This piece shuts a drone's left front arm from below and carries a folding leg. Origin on the rotor's axis, x outboard, z = 0 at 26.6 mm over the ground.

Housing above: 1.1 mm screw holes at (−48, −2, 1.2) and (0, ±9.3, 6.5), and a 6.9 mm bore at the hinge, (−69, 3.5). Hinge bearing below: 5.92 mm, top face z 1.45, load 3.3 N in flight and 20 N when the leg takes its load on landing. A 15.25 mm gear turns on the rotor's axis down to z 2.2. The motor, 7 × 20 mm, lies along x from −11 at z 6.5.

The leg is 2.8 mm thick, pivots along y at x −2.5, z −1.9, folds 94° inboard to the motor and takes 3 N. Both its faces have notches 0.45 mm deep, x 4.1 to 7, z −2.9 to −1.1, for a click.

Rotor guards grip a 20.6 mm round tip, 8 mm high, with 1 mm pins at 9.1 mm radius, ±30° from x. Make 200,000 a year.

Everything but the leg's pivot draws vertically, so this is an ABS injection moulding with one cross hole.

The leg hangs in a fork. Its cheeks are 1.3 and 3.4 mm thick: the screw's head lies on the thin one and the thread forms in the thick one, so tightening squeezes the leg. The thin cheek runs on as a jaw, freed by 1 mm slits, whose 0.35 mm nose clicks into the leg's notch. A slot 3.3 mm wide lets the leg fold up to the motor.

The gear room has a radius of 7.95 mm, which leaves 0.3 mm round the wheel, and a floor at 1.8 mm, 0.4 mm under it. Two saddles support the motor from below.

At the hinge a 5.8 mm journal points down, and a ring above it enters the housing's bore to keep the two journals in line. The guard's band and pin holes are moulded on the tip.

CAD program (FreeCAD, mm):

```python
"""Front cover left."""

import math
import FreeCAD as App
import Part
from FreeCAD import Vector

WALL = 1.0
DRAFT = 1.0
RIB = 1.0
PILOT, CLEAR, SINK = 1.1, 1.6, 3.1
SINK_BOSS = 4.9
ARM_L, ARM_OFFSET = 69, 3.5  # the hinge lies beside the centre line, so that the arm folds flat on the body
ROOT_HALF, TIP_HALF, TIP_H = 6.2, 5.3, 11.2
NECK_L, KNEE_L, FLAT_L = 12.5, 17, 13.5
NECK_LOW, KNEE_LOW = 1.5, -1.3
DRUM_R, DRUM_WALL = 5, 1.5
JOURNAL_D = 5.8
JOURNAL_L = 2.2
JOURNAL_BORE = 3.8
POD_R, POD_SPLIT, SPLIT_X = 9.1, 6.5, -2.4
GEAR_ROOM, GEAR_FLOOR = 7.95, 1.8
EAR_Y, EAR_D = 9.3, 3.4
EAR_SEAT = 1.3
GUARD_HOLE, GUARD_R, GUARD_ANGLE = 1, 9.1, 30
BAND_R, BAND_H, BAND_ANGLE = 10.3, 8, 52
ARM_SCREW, ARM_SEAT = (-48, -2), 2.4
SADDLES = (-13.55, -29.5)
SADDLE_NIP = 0.02
LEG_T = 2.8
LEG_PIVOT = (-2.5, -1.9)  # inboard of the foot's middle: the leg stands past centre, and weight presses it on its stop
FORK_R, FORK_THIN, FORK_THICK = 1.9, 1.3, 3.4
LEG_SLOT = (-27.8, -1.3)
JAW_X, JAW_Z, JAW_SLIT = (-6.5, 6), -2.8, 1  # the thin cheek runs on as a springy jaw, whose nose clicks into the open leg
JAW_NOSE, JAW_NOSE_L, JAW_NOSE_Z = 0.35, 1.6, (-1.1, -1.5, -1.9)  # its root, and the two edges of its crest
MOTOR_D = 7
MOTOR_L = 20
MOTOR_X, MOTOR_Z = -11, 6.5


def tan(degrees):
    return math.tan(math.radians(degrees))


def polar(radius, degrees):
    return radius * math.cos(math.radians(degrees)), radius * math.sin(math.radians(degrees))


def rectangle(x0, x1, y0, y1):
    return [(x0, y0), (x1, y0), (x1, y1), (x0, y1)]


def inset(outline, by):
    """The outline with each side moved inward."""
    sides = list(zip(outline, outline[1:] + outline[:1]))
    turn = math.copysign(1, sum(a[0] * b[1] - b[0] * a[1] for a, b in sides))
    lines = []
    for a, b in sides:
        nx, ny = turn * (a[1] - b[1]) / math.dist(a, b), turn * (b[0] - a[0]) / math.dist(a, b)
        lines.append((nx, ny, nx * a[0] + ny * a[1] + by))
    return [((c * e - b * f) / (a * e - b * d), (a * f - c * d) / (a * e - b * d)) for (a, b, c), (d, e, f) in zip(lines[-1:] + lines[:-1], lines)]


def polygon(points):
    return Part.Face(Part.makePolygon([*points, points[0]]))


def drafted(outline, z0, z1, lean=DRAFT, at=None):
    """A prism that narrows from z0 toward z1. It has the outline at height `at` (z0 if left out)."""
    way, at = math.copysign(1, z1 - z0), z0 if at is None else at
    rims = [[Vector(x, y, z) for x, y in inset(outline, way * (z - at) * tan(lean))] for z in (z0, z1)]
    sides = [(rims[0][k - 1], rims[0][k], rims[1][k], rims[1][k - 1]) for k in range(len(outline))]
    return Part.Solid(Part.Shell([polygon(corners) for corners in rims + sides]))


def post(x, y, z0, z1, d, lean=DRAFT, seam=180):
    """A round boss or cored hole, d across at z0, that narrows toward z1. Its seam lies at the angle `seam`."""
    base, way, length = Vector(x, y, z0), Vector(0, 0, z1 - z0), abs(z1 - z0)
    if lean:
        solid = Part.makeCone(d / 2, d / 2 - length * tan(lean), length, base, way)
    else:
        solid = Part.makeCylinder(d / 2, length, base, way)
    solid.rotate(base, Vector(0, 0, 1), seam)
    return solid


def across_x(profile, x0, x1):
    """A side profile (y, z), drawn through from x0 to x1."""
    return polygon([Vector(x0, y, z) for y, z in profile]).extrude(Vector(x1 - x0, 0, 0))


def across_y(profile, y0=-60, y1=60):
    """A profile (x, z), drawn through from y0 to y1."""
    return polygon([Vector(x, y0, z) for x, z in profile]).extrude(Vector(0, y1 - y0, 0))


def arm_underside():
    """x and z of the corners of an arm's lower edge."""
    return [(-ARM_L - 40, NECK_LOW), (NECK_L - ARM_L, NECK_LOW), (KNEE_L - ARM_L, KNEE_LOW), (-FLAT_L, 0), (50, 0)]


def underside_at(x):
    (x0, z0), (x1, z1) = arm_underside()[2:4]
    return z0 + (z1 - z0) * (x - x0) / (x1 - x0) if x < x1 else 0


def below_arm(up, cup=False):
    """All that lies less than `up` over the arm's underside; with cup, also the outer half of the pod up to its seam."""
    line = [(x, z + up) for x, z in arm_underside()]
    if cup:
        line[-1:] = [(SPLIT_X - 0.3, up), (SPLIT_X, POD_SPLIT), (50, POD_SPLIT)]
    return across_y([*line, (50, -40), (-ARM_L - 40, -40)])


def beam_outline():
    root = [
        (-1.5, -4.3),
        (NECK_L - 0.1, -ARM_OFFSET - ROOT_HALF),
        (ARM_L - 4, -ARM_OFFSET - TIP_HALF),
        (ARM_L - 4, TIP_HALF - ARM_OFFSET),
        (NECK_L - 1, ROOT_HALF - ARM_OFFSET),
        (-1.5, ROOT_HALF - ARM_OFFSET),
    ]
    return [(s - ARM_L, w + ARM_OFFSET) for s, w in root]


def arm_body():
    """Beam, drum and pod as one body, running on under the arm's underside."""
    beam = drafted(beam_outline(), -4, 20, at=0)
    drum = post(-ARM_L, ARM_OFFSET, -9, 20, 2 * (DRUM_R + 9 * tan(DRAFT)), seam=0)
    pod = Part.makeCone(POD_R + 0.07, POD_R - 0.19, TIP_H - 0.4 + 4, Vector(0, 0, -4))
    return beam.fuse([drum, pod])


# the guard's seat round the tip
band = post(0, 0, 0, BAND_H, 2 * BAND_R)
band = band.common(drafted([(0, 0), polar(20, -BAND_ANGLE), (20, 0), polar(20, BAND_ANGLE)], 0, BAND_H + 1))
band = band.cut(post(0, 0, POD_SPLIT, BAND_H + 1, 2 * POD_R + 0.2, -DRAFT))

ears = [post(0, side * EAR_Y, 0, POD_SPLIT, EAR_D + 0.2, seam=-90 * side) for side in (1, -1)]
cover = arm_body().fuse(ears).common(below_arm(WALL, cup=True)).removeSplitter()
cover = cover.fuse([band, post(0, 0, 0, GEAR_FLOOR, 2 * GEAR_ROOM)]).removeSplitter()
cover = cover.cut(below_arm(0))
cover = cover.cut(post(0, 0, GEAR_FLOOR, POD_SPLIT + 0.1, 2 * GEAR_ROOM, -0.55))
cover = cover.cut([post(0, y, EAR_SEAT - 0.1, POD_SPLIT + 0.1, CLEAR - 0.05, -0.55) for y in (EAR_Y, -EAR_Y)])
cover = cover.cut([post(*polar(GUARD_R, angle), -0.1, 2.8, GUARD_HOLE, 0) for angle in (GUARD_ANGLE, -GUARD_ANGLE)])  # for the guard's pins
cover = cover.removeSplitter()

# saddles under the motor, the screw's boss and the lower journal
motor_room = Part.makeCylinder(MOTOR_D / 2 - SADDLE_NIP, MOTOR_L + 0.2, Vector(MOTOR_X - MOTOR_L - 0.1, 0, MOTOR_Z), Vector(1, 0, 0))
saddles = [
    drafted(rectangle(x - RIB / 2, x + RIB / 2, -3.6, 3.6), underside_at(x) + 0.5, MOTOR_Z - 1.5, 0.55).cut(motor_room)
    for x in SADDLES
]
arm_seat = underside_at(ARM_SCREW[0]) + ARM_SEAT  # where the bosses of housing and cover meet
boss = post(*ARM_SCREW, arm_seat - ARM_SEAT + 0.5, arm_seat, SINK_BOSS)
cover = cover.fuse([*saddles, boss]).removeSplitter()
cover = cover.cut(post(*ARM_SCREW, arm_seat - ARM_SEAT, arm_seat + 0.1, CLEAR, 0))
cover = cover.cut([
    post(*ARM_SCREW, arm_seat - WALL, arm_seat - ARM_SEAT - 1, SINK, 0),
    *(post(0, y, EAR_SEAT, -1, EAR_D + 0.4, 0) for y in (EAR_Y + 0.4, -EAR_Y - 0.4)),
])

neck = NECK_LOW
journal = post(-ARM_L, ARM_OFFSET, neck + 0.1, neck - JOURNAL_L, JOURNAL_D, 0)
journal = journal.makeChamfer(0.4, [e for e in journal.Edges if e.CenterOfMass.z < neck - JOURNAL_L + 0.01])
journal = journal.cut(post(-ARM_L, ARM_OFFSET, neck - JOURNAL_L - 1, neck - 0.1, JOURNAL_BORE, 0))
ring = post(-ARM_L, ARM_OFFSET, neck + 0.5, neck + WALL + 1, 2 * (DRUM_R - DRUM_WALL) - 0.15)
ring = ring.cut(post(-ARM_L, ARM_OFFSET, neck + WALL, neck + 3, 2 * (DRUM_R - DRUM_WALL - RIB), 0))
cover = cover.fuse([journal, ring]).removeSplitter()

# the leg's fork with its jaw, and the slot that it folds into
x, z = LEG_PIVOT
# y from and to of the two cheeks that squeeze a leg; the screw's head lies on the thin one
fork_cheeks = (-LEG_T / 2 - FORK_THIN, -LEG_T / 2), (LEG_T / 2, LEG_T / 2 + FORK_THICK)
(back, face), (_, end) = fork_cheeks
leg_slot = Part.makeBox(LEG_SLOT[1] - LEG_SLOT[0], LEG_T + 0.5, MOTOR_Z, Vector(LEG_SLOT[0], -(LEG_T + 0.5) / 2, -1))
jaw_slot = Part.makeBox(JAW_X[1] - JAW_X[0] + JAW_SLIT, FORK_THIN + 2 * JAW_SLIT, MOTOR_Z, Vector(JAW_X[0], back - JAW_SLIT, -1))
jaw_slot = jaw_slot.makeFillet(0.4, [e for e in jaw_slot.Edges if e.BoundBox.ZLength > 1])
cover = cover.cut([leg_slot, jaw_slot]).removeSplitter()

jaw = across_y([(JAW_X[0] - 0.5, GEAR_FLOOR), (JAW_X[0] - 0.5, 0), (x, JAW_Z), (JAW_X[1], JAW_Z), (JAW_X[1], GEAR_FLOOR)], back, face)
nose = across_x([(face, JAW_NOSE_Z[0]), *((face + JAW_NOSE, level) for level in JAW_NOSE_Z[1:]), (face, JAW_Z)], JAW_X[1] - JAW_NOSE_L, JAW_X[1])
cover = cover.fuse(jaw).removeSplitter()
cover = cover.fuse(nose).removeSplitter()

for y0, y1 in fork_cheeks:
    arc = Part.Arc(Vector(x - FORK_R, -8, z), Vector(x, -8, z - FORK_R), Vector(x + FORK_R, -8, z)).toShape()
    flanks = Part.makePolygon([
        Vector(x + FORK_R, -8, z),
        Vector(x + FORK_R + 0.4, -8, 0.5),
        Vector(x - FORK_R - 0.4, -8, 0.5),
        Vector(x - FORK_R, -8, z),
    ])
    cheek = Part.Face(Part.Wire([arc, *flanks.Edges])).extrude(Vector(0, 16, 0))
    cheek = cheek.common(drafted(rectangle(-9, 9, y0, y1), 1, -5, 0.55 if y0 > 0 else 0, at=z))
    cover = cover.fuse(cheek).removeSplitter()

fork_holes = [
    Part.makeCylinder(CLEAR / 2, 0.5 - back, Vector(x, back - 0.5, z), Vector(0, 1, 0)),
    Part.makeCylinder(PILOT / 2, end + 0.2, Vector(x, 0, z), Vector(0, 1, 0)),
]
result = cover.cut(fork_holes).removeSplitter()
Part.show(result)
```
